The load deck of a small outdoor carrier lies on a welded frame of 30 mm square tubes. This member closes the frame at the front, and again at the rear.

Measured from the middle of the machine, in mm:

- Two rails butt against it at 255 each side, and carry it.
- The frame's side tubes butt against it at 435 each side.
- The deck sheet lies on top, held by M6 screws at 247 each side. Nothing can be reached from below to hold a nut.
- The frame is 900 wide in all, including a 2.5 mm closing plate on each end of this member.

Someone may step on the edge: 1.3 kN anywhere between the side tubes, without permanent bending. Yearly need: 120.

It must match the 30 mm frame and stay light. Tube of 30 x 30 x 1.5 in S235 is sawn to 895 mm, which with the two closing plates makes 900.

The worst place for a foot is over a side tube, 180 mm beyond the rail: 1.3 kN x 180 mm = 234 N m. Beside the rail the screw's hole weakens the top wall, and about 1.17 cm³ of section modulus is left. That gives roughly 200 MPa against a yield of 235. The side tube would share the load, but I don't count on it.

The two 9 mm holes go through the top wall only and take M6 rivet nuts, which are set from above. They are drilled after the frame is welded, with the deck sheet as the template, so the screws meet their threads however the frame has drawn. Powder coat follows.

The part in build123d (millimetres):

```python
"""End tube."""

from build123d import *

SIDES = (-1, 1)
SHEET = 2.5
RIVET_NUT_D = 9
DECK_W = 900
TUBE, TUBE_WALL, TUBE_R = 30, 1.5, 3
END_SCREW_Y = 247
UP = (Align.CENTER, Align.CENTER, Align.MIN)


def tube_section(width, height, wall, radius, plane):
    with BuildSketch(plane) as section:
        RectangleRounded(width, height, radius)
        RectangleRounded(width - 2 * wall, height - 2 * wall, radius - wall, mode=Mode.SUBTRACT)
    return section.sketch


length = DECK_W - 2 * SHEET
plane = Plane.XZ
holes = [(0, s * END_SCREW_Y) for s in SIDES]
d = RIVET_NUT_D

with BuildPart() as tube:
    extrude(tube_section(TUBE, TUBE, TUBE_WALL, TUBE_R, plane), length / 2, both=True)
    for x, y in holes:
        with Locations((x, y, 0)):
            Cylinder(d / 2, TUBE, align=UP, mode=Mode.SUBTRACT)

result = tube.part
```
